- Job: carry a machine table on four rows of 4.763 mm balls along a rail.
- Datum: x from rail centre, y from block middle, z from 7 mm above the rail's foot.
- Table: face at z 35, side datum at x 45; M10 on 72 x 52 mm, or M8 cap screws from below.
- Rail: 28 mm wide, ridges at z 14.5, top at z 19.
- Loaded rows: x ±13.2, z 10.3 and 18.7, contact at 45°. Return rows: x ±22.88, z 10.4 and 18.6.
- End caps at y ±35.2, seen from outside: M3 at (±14, 27.3) and (±25, 5.3); 2.36 mm spigots, 2 mm long, at (7, 25) and (±26.5, 14.5). Caps swell sideways.
- Ball-retaining strips: seats at z 21.7 and z 4.1, the lower ones located at x ±22; M2.5 at x 0 and ±18.6, y ±22.
- Load: 46.8 kN down, up or sideways.
- 50,000 a year.

The rows need hard raceways, while 46.8 kN of lift spreads the legs and bends the web, which needs a tough core. 20MnCr5, carburised and ground, gives both. At 50,000 a year the blank is forged, then milled, drilled and tapped while soft.

The web is 12.8 mm deep at its thinnest. Raceways have a 2.45 mm radius, 0.514 of the ball diameter, and open by 0.025 mm over their last 7 mm so that balls load gradually. Return bores are 5.2 mm, with mouths countersunk to 5.6 mm to let balls enter.

Two 0.5 mm reliefs leave three bands to grind on top. The M10 holes run through to 14.5 mm spot faces for the M8 heads. At each end, one round hole centres the cap. Two slots, 3.6 mm long, hold its height and let it swell.

The model, in build123d:

```python
"""Body."""

from math import cos, radians, sin
from build123d import *

RAIL = [(14, -7), (14, 0.2), (9.5, 4.7), (9.5, 9.4), (14, 13.9), (14, 15.1), (10.1, 19)]
RIDGE_X, RIDGE_Z = RAIL[0][0], 14.5
RAIL_GAP = 0.3
LAND_X, NOTCH_X, NOTCH_W = 13.8, RIDGE_X + RAIL_GAP, 2.5
WIDTH, HEIGHT, LENGTH = 90, 35, 70.4
MOUNT_X, MOUNT_Y, MOUNT_D, MOUNT_SINK = 72, 52, 10, 11.2
SPOT_D, SPOT_Z = 14.5, 18  # seats for ISO 4762 M8 from below
LEG_W, FLANGE_X, FLANGE_Z, DATUM_Z = 59, 44, 17.5, 24.3
FLANGE_R, ROOT_R = 3, 2  # radii of stock cutters
BAND_W, RELIEF_W, RELIEF_DEPTH = 20.6, 15.4, 0.5
EDGE = 1
CORNER_EDGE = 0.5
CEILING_Z, REBATE_X, REBATE_Z, INNER_R = 21.7, 22, 4.1, 0.5
BALL_D, GROOVE_R, BORE_D, MOUTH_D = 4.763, 2.45, 5.2, 5.6
CROWN, CROWN_L = 0.025, 7  # the raceways open toward their ends, so that a ball takes its load gradually
ROW_X, ROW_RISE = 13.2, 4.2
RETURN_RISE = ROW_RISE - 0.1  # a ball that leaves its loaded row lands on the thick side of the end cap's lip, which scoops it out
BALL_PITCH = 4.84
TURN_BALLS = 3
TURN_STEP = 180 / TURN_BALLS
TURN_R = BALL_PITCH / 2 / sin(radians(TURN_STEP / 2))
TURN_X = ROW_X + TURN_R
GROOVE_SHIFT = (GROOVE_R - BALL_D / 2) * cos(radians(45))
CIRCUITS = [(side, level) for side in (1, -1) for level in (1, -1)]
BORES = [(side * (TURN_X + TURN_R), RIDGE_Z + level * RETURN_RISE) for side, level in CIRCUITS]
SCREW_D, SCREW_CLEAR = 3, 3.4
SEAL_SCREWS = [(side * 14, 27.3) for side in (1, -1)]
LEG_SCREWS = [(side * 25, 5.3) for side in (1, -1)]
TAP_DEPTH = 7
TAP_DRILL = 2.5
TAP_DRILL_DEPTH = 9
LEG_SPIGOTS = [(side * 26.5, RIDGE_Z) for side in (1, -1)]  # in slots: they set only the cap's height
SPIGOTS = [*LEG_SPIGOTS, (7, 25)]  # the third centres the cap, which swells both ways from it
SPIGOT_D = 2.5
SPIGOT_HOLE_DEPTH = 3.5
SLOT_L, SLOT_DEPTH = 3.6, 2.4
STRIP_SCREW_D, STRIP_SCREW_CLEAR, STRIP_SCREW_X, STRIP_SCREW_Y = 2.5, 2.7, 18.6, 22
STRIP_TAP_DEPTH, STRIP_DRILL, STRIP_DRILL_DEPTH = 4.1, 2.05, 4.8
UPPER_SCREWS = [(0, end * STRIP_SCREW_Y) for end in (1, -1)]
LOWER_SCREWS = [(side * STRIP_SCREW_X, y) for side in (1, -1) for _, y in UPPER_SCREWS]
ENDS = [Rot(0, 0, turn) * Plane.XZ.offset(LENGTH / 2).location for turn in (0, 180)]
FACE_DOWN = Rot(180, 0, 0)
ON_BASE = (Align.CENTER, Align.CENTER, Align.MIN)
SUNK = (Align.CENTER, Align.CENTER, Align.MAX)


def mirrored(half):
    return half + [(-x, z) for x, z in reversed(half)]


def rows(x=ROW_X, shift=0):
    """The four ball rows at x, shifted along their lines of contact, away from the rail."""
    return [(side * (x + shift), RIDGE_Z + level * (ROW_RISE + shift)) for side, level in CIRCUITS]


def body_section():
    band, floor, leg = BAND_W / 2, HEIGHT - RELIEF_DEPTH, LEG_W / 2
    opening = [(ROW_X, CEILING_Z), (ROW_X, REBATE_Z + EDGE), (ROW_X + EDGE, REBATE_Z), (REBATE_X, REBATE_Z), (REBATE_X, EDGE), (REBATE_X + EDGE, 0)]
    outside = [(leg - EDGE, 0), (leg, EDGE), (leg, FLANGE_Z), (FLANGE_X, FLANGE_Z), (FLANGE_X, DATUM_Z), (WIDTH / 2, DATUM_Z), (WIDTH / 2, HEIGHT - EDGE)]
    top = [(WIDTH / 2 - EDGE, HEIGHT), (band + RELIEF_W, HEIGHT), (band + RELIEF_W - RELIEF_DEPTH, floor), (band + RELIEF_DEPTH, floor), (band, HEIGHT)]
    radii = {(FLANGE_X, FLANGE_Z): FLANGE_R, (leg, FLANGE_Z): ROOT_R, (ROW_X, CEILING_Z): INNER_R}
    with BuildSketch() as section:
        Polygon(*mirrored(opening + outside + top), align=None)
        for (x, z), radius in radii.items():
            fillet([v for v in section.vertices() if abs(abs(v.X) - x) + abs(v.Y - z) < 0.01], radius)
        with Locations(*mirrored([(FLANGE_X + ROOT_R, DATUM_Z)])):  # coves under the datum edges
            Circle(ROOT_R, mode=Mode.SUBTRACT)
        with Locations((0, RIDGE_Z)):  # lands that help to keep the balls in, notched for the rail's ridges
            Rectangle(2 * LAND_X, 2 * ROW_RISE, mode=Mode.SUBTRACT)
            Rectangle(2 * NOTCH_X, NOTCH_W, mode=Mode.SUBTRACT)
        with Locations(*rows(shift=-GROOVE_SHIFT)):  # raceways
            Circle(GROOVE_R, mode=Mode.SUBTRACT)
    return section.sketch


with BuildPart() as spot_face:
    Cylinder(SPOT_D / 2, SPOT_Z, align=ON_BASE)
    fillet(spot_face.edges().sort_by(Axis.Z)[-1], INNER_R)
with BuildPart() as body:
    with BuildSketch(Plane.XZ):
        add(body_section())
    extrude(amount=LENGTH / 2, both=True)
    with BuildSketch(Plane.YZ) as side:
        Rectangle(LENGTH, HEIGHT, align=(Align.CENTER, Align.MIN))
        chamfer(side.vertices().group_by(Axis.Y)[-1], EDGE)
    extrude(amount=WIDTH, both=True, mode=Mode.INTERSECT)
    with BuildSketch() as plan:
        Rectangle(WIDTH, LENGTH)
        chamfer(plan.vertices(), CORNER_EDGE)
    extrude(amount=HEIGHT, mode=Mode.INTERSECT)
    with Locations((0, 0, HEIGHT)), GridLocations(MOUNT_X, MOUNT_Y, 2, 2):
        CounterSinkHole(MOUNT_D / 2, MOUNT_SINK / 2, counter_sink_angle=90)
    with GridLocations(MOUNT_X, MOUNT_Y, 2, 2):
        add(spot_face.part, mode=Mode.SUBTRACT)
    for z, places in ((CEILING_Z, UPPER_SCREWS), (REBATE_Z, LOWER_SCREWS)):
        with Locations(Pos(0, 0, z) * FACE_DOWN), Locations(*places):
            CounterSinkHole(STRIP_SCREW_D / 2, STRIP_SCREW_CLEAR / 2, STRIP_TAP_DEPTH, 90)
            Hole(STRIP_DRILL / 2, STRIP_DRILL_DEPTH)
    with BuildSketch(*ENDS), Locations(*LEG_SPIGOTS):
        SlotOverall(SLOT_L, SPIGOT_D)
    extrude(amount=-SLOT_DEPTH, mode=Mode.SUBTRACT)
    with Locations(*ENDS):
        with Locations(*BORES):  # return bores
            CounterSinkHole(BORE_D / 2, MOUTH_D / 2, LENGTH / 2, 90)
        with Locations(*rows(shift=-GROOVE_SHIFT)):  # crown and lead-in of the raceways
            Cone(GROOVE_R, GROOVE_R + CROWN, CROWN_L, align=SUNK, mode=Mode.SUBTRACT)
            Cone(0, MOUTH_D / 2, MOUTH_D / 2, align=SUNK, mode=Mode.SUBTRACT)
        with Locations(*SEAL_SCREWS, *LEG_SCREWS):
            CounterSinkHole(SCREW_D / 2, SCREW_CLEAR / 2, TAP_DEPTH, 90)
            Hole(TAP_DRILL / 2, TAP_DRILL_DEPTH)
        with Locations(*SPIGOTS):
            CounterSinkHole(SPIGOT_D / 2, SCREW_CLEAR / 2, SPIGOT_HOLE_DEPTH, 90)

result = body.part
```
